This frame member carries the front feet of a two-wheeled workshop cart and ties them to its rails. Measure from the floor under the wheel axle: x across, y forward, z up. The rails are 31.75 mm steel tubes at x ±229, z 268; the member is welded along their undersides and ends with them at y −86. A wheel bracket of 50.8 mm flat bar meets it at y 0, with legs at x ±245 that reach up to z 229. The feet stand at x ±135, y 420, and their plates reach back to y 384 with their tops at z 46. A 234 mm wide pump tray at z 70 must end on its front. The pump leaves forward, lifted only to z 80. Each foot may take 460 N when the cart is set down hard. The floor is oily and wet. We need 2,000 a year.

One continuous tube can follow the rails, slope down and cross the front, so no corner needs a weld. I choose S235 tube, 31.75 × 1.5 mm, bent over a mandrel. It matches the rails and welds to them.

The sides stay level to a knee 158 mm ahead of the axle, then drop at 36° over 296 mm. That puts the front crossbar at y 397, with its axis at z 62. Its underside meets the foot plates at z 46, and its top is at z 78, just under the lifted pump.

All four bends have a radius of 80 mm, 2.5 diameters, so one bending die serves.

The last contact with the rail is about 288 mm behind the foot. Bending is 460 N × 0.288 m = 132 N·m; over 1,030 mm³ that is 129 MPa, against a yield of 235 MPa.

CAD program (CadQuery, mm):

```python
"""Lower loop. The solid's origin lies midway between the sides, 142 mm ahead of the wheel axle and 236.25 mm above the floor, level with the axis of the level sides."""

import math
import cadquery as cq

TUBE_D, TUBE_WALL, TUBE_BEND = 31.75, 1.5, 80
RAIL_X = 229
RAIL_Z = 268
RAIL_END = -228
LOOP_Z, LOOP_KNEE, LOOP_DROP, LOOP_L = RAIL_Z - TUBE_D, 16, 36, 296
NOSE_Y = LOOP_KNEE + LOOP_L * math.cos(math.radians(LOOP_DROP))
NOSE_Z = LOOP_Z - LOOP_L * math.sin(math.radians(LOOP_DROP))


def hoop(side):
    """Corners of a frame tube that runs up one side through the points (y, z), crosses over and comes back."""
    return [(-RAIL_X, *point) for point in side] + [(RAIL_X, *point) for point in side[::-1]]


LOOP_PATH = hoop([(RAIL_END, 0), (LOOP_KNEE, 0), (NOSE_Y, NOSE_Z - LOOP_Z)])

path = cq.Wire.makePolygon([cq.Vector(*point) for point in LOOP_PATH]).fillet(TUBE_BEND)

loop = (
    cq.Workplane("XZ", origin=LOOP_PATH[0])
    .circle(TUBE_D / 2)
    .circle(TUBE_D / 2 - TUBE_WALL)
    .sweep(path)
)

result = loop
```
